- Fixed in a 4 mm steel cam, 28 mm from its pivot, this piece links three plates that turn on one shaft with free play between them.
- On one side a driver plate pushes it. That plate lies 2.5 to 6.5 mm from the cam's face.
- On the other side it pushes a lever, 0.3 to 4.3 mm from the cam's other face.
- Both plates have arc slots 12.3 mm wide on the 28 mm radius, and it strikes their ends.
- Largest steady push, from the driver: 1.6 kN. The lever is struck at speed by a spring of up to 1.1 kN.
- Needed: 1,500 a year, for indoor use.

The pin works on both faces of the cam, so it goes right through and is welded there. I turn it from S355 bar, 12 mm in diameter, a running fit in the 12.3 mm slots.

On the driver's side a collar of 16 x 2 mm rests on the cam and sets the pin square for welding; it leaves 0.5 mm to the driver. The weld runs round this collar and stays below its top; on the cam's other face a bead would jam the lever, which is only 0.3 mm away. The pin stands 7.5 mm high with a 1 mm chamfer, so its full diameter covers the whole driver. On the other side it is 9 mm long: through the cam, across the gap and past the lever by 0.7 mm.

The driver's push acts 4.5 mm from the cam's face, where the pin is 12 mm again under its collar: 1,600 x 4.5 / 170 = 42 MPa, even with no help from the collar. That leaves room for the blow on the lever, which only an endurance test can judge. Zinc goes on after welding.

The model, in OpenSCAD:

```openscad
// Operating pin.

$fn = 96;

DRIVER_X = 11;
CAM_X = 17.5;
PIN = 12;

// Its collar stands on z = 0 and sets it square for welding; the tenon points down.
module collared(diameter, length, tenon, lead_in, collar, seat) {
    rotate_extrude()
        polygon([
            [0, -tenon],
            [diameter / 2, -tenon],
            [diameter / 2, 0],
            [collar / 2, 0],
            [collar / 2, seat],
            [diameter / 2, seat],
            [diameter / 2, length - lead_in],
            [diameter / 2 - lead_in, length],
            [0, length]
        ]);
}

collared(diameter = PIN, length = CAM_X - DRIVER_X + 1, tenon = 9,
         lead_in = 1, collar = 16, seat = 2);
```
